One half of the closed box around a toy rover's flywheel gears. Depths run from the joint with the other half; x runs forward from the rear axle.

- Axle: 3 mm, at x 0, passing right through. Its gear has a 6 mm hub that ends at depth 14.5 and is pushed against this half when the axle is pressed in.
- Shafts: 2 mm, at x 10.5, 21.5 and 33.5, ending at depth 17. Each has a 3.4 mm shoulder that reaches to depth 12.
- Turning radii at these four places: 7.8, 8.3, 9.3 and 10 mm.
- Other half: same outline, with 2.12 mm holes at x −11.3 and 47.3, 3 mm deep. It is glued to this one.
- Chassis: a floor 9.7 mm from the axle's centre and 12.2 mm from the last shaft's. Cradle walls begin at depth 12.9, with slots 9.4 and 7.2 mm wide at x 0 and 33.5; a pad stands at depth 20.7.
- Tooth loads to 13 N; last shaft 9,300 rpm.
- Assembled by hand, 100,000 a year.

Four parallel bearings must stay true to each other, so one core should form them all. I mould the half in ABS as a tray 12.7 mm deep with 1.2 mm walls.

The outline is two arcs, of 9.7 and 12.2 mm radius, joined by straight lines. The lower line then lies flat on the chassis floor, and the flywheel keeps about 1 mm of air.

Each shaft gets a blind 2.15 mm bearing with a 4.8 mm funnel at its mouth, which catches a shaft that leans while it is being fitted. The bearing holds 3.7 mm of shaft, and its closed end keeps the grease in.

At the axle, a 6.3 mm seat centres the gear's hub and backs it during pressing. Behind it a 3.25 mm bore lets the case hang on the axle. Stepped bosses outside carry these bores; the first and the last drop into the cradle's slots. Two 2 mm pegs align the other half.

CAD program (FreeCAD, mm):

```python
"""Gearbox case."""

import FreeCAD as App
import Part
from FreeCAD import Vector
from math import asin, cos, radians, sin, tan

THIN_WALL = 1.2
DRAFT = 0.7
RIB_DRAFT = 0.6
PLAY = 0.2
LEAD = 0.4  # chamfer that leads a part into its seat
AXLE_BORE = 3.25
PEG_D = 2
PEG_L = 3
MODULE = 0.5
PINION = 12
WHEELS = (30, 32, 36)
SHAFTS = [sum(MODULE * (PINION + z) / 2 for z in WHEELS[:k]) for k in (1, 2, 3)]
SHAFT_L = 34
SHAFT_BORE = 2.15
CASE_R0, CASE_R1, CASE_HALF, FUNNEL_D, FUNNEL_L = 9.7, 12.2, 12.7, 4.8, 1.5
AXLE_BOSS, SHAFT_BOSS = [(8.8, 15.9), (5.8, 20.5)], [(6.6, 14.4), (4.6, 18.4)]  # steps: diameter, end
GEAR_HUB_D = 6
GEAR_HUB_Z = -14.5
CASE_RISE = asin((CASE_R1 - CASE_R0) / SHAFTS[-1])
CASE_PEGS = [(-CASE_R0 - 1.6, 0), (SHAFTS[-1] + CASE_R1 + 1.6, 0)]


def drafted_disc(diameter, centre, z, length, draft):
    """A disc that goes down from z; draft narrows it on the way."""
    r = diameter / 2
    return Part.makeCone(r, r - length * tan(radians(draft)), length, Vector(*centre, z), Vector(0, 0, -1))


def turned(profile, x):
    """A solid of revolution about the vertical through x, from (radius, depth) corners."""
    points = [Vector(x + r, 0, -depth) for r, depth in profile]
    face = Part.Face(Part.makePolygon(points + points[:1]))
    return face.revolve(Vector(x, 0, 0), Vector(0, 0, 1), 360)


def case_outline(inset, z):
    r0, r1, c, s = CASE_R0 - inset, CASE_R1 - inset, cos(CASE_RISE), sin(CASE_RISE)
    a0, a1 = Vector(-r0 * s, r0 * c, z), Vector(-r0 * s, -r0 * c, z)
    b0, b1 = Vector(SHAFTS[-1] - r1 * s, r1 * c, z), Vector(SHAFTS[-1] - r1 * s, -r1 * c, z)
    return Part.Wire([
        Part.Arc(a0, Vector(-r0, 0, z), a1).toShape(),
        Part.LineSegment(a1, b1).toShape(),
        Part.Arc(b1, Vector(SHAFTS[-1] + r1, 0, z), b0).toShape(),
        Part.LineSegment(b0, a0).toShape(),
    ])


def case_block(inset, depth):
    """The case's outline, drafted from the rim down to depth."""
    narrowed = inset + depth * tan(radians(DRAFT))
    return Part.makeLoft([case_outline(inset, 0), case_outline(narrowed, -depth)], True, True)


def case_bearings():
    """The axle's bearing behind a seat for the gear's hub, and for each shaft a funnel that leads into a long blind bearing."""
    wall, r = CASE_HALF - THIN_WALL, AXLE_BORE / 2
    seat, floor, end = (GEAR_HUB_D + 0.3) / 2, PLAY - GEAR_HUB_Z, AXLE_BOSS[1][1]
    axle = [(0, wall), (seat + LEAD, wall), (seat + 0.05, wall + LEAD), (seat, floor), (r + LEAD, floor), (r + 0.05, floor + LEAD), (r, end - LEAD),
            (r + LEAD, end), (0, end)]
    shaft = [(0, wall), (FUNNEL_D / 2, wall), (SHAFT_BORE / 2, wall + FUNNEL_L), (SHAFT_BORE / 2, SHAFT_L / 2 + PLAY), (0, SHAFT_L / 2 + PLAY)]
    return [turned(axle, 0)] + [turned(shaft, x) for x in SHAFTS]


def case_half():
    """A tray with the bearings of axle and shafts; its rim lies at z = 0."""
    added = [drafted_disc(4.6, centre, 0, PEG_L, 1) for centre in CASE_PEGS]
    for steps, centres in ((AXLE_BOSS, [(0, 0)]), (SHAFT_BOSS, [(x, 0) for x in SHAFTS])):
        for diameter, end in steps:
            for centre in centres:
                added.append(drafted_disc(diameter, centre, -CASE_HALF, end - CASE_HALF, RIB_DRAFT))
    case = case_block(0, CASE_HALF).multiFuse(added).removeSplitter()
    case = case.cut(case_block(THIN_WALL, CASE_HALF - THIN_WALL))
    for bearing in case_bearings():
        case = case.cut(bearing)
    return case.removeSplitter()


def make_gearbox_case():
    pegs = [Part.makeCylinder(PEG_D / 2, PEG_L, Vector(*centre, 0)) for centre in CASE_PEGS]
    case = case_half().multiFuse(pegs).removeSplitter()
    return case.makeChamfer(0.3, [e for e in case.Edges if e.BoundBox.ZMin > PEG_L - 0.01])


result = make_gearbox_case()
Part.show(result)
```
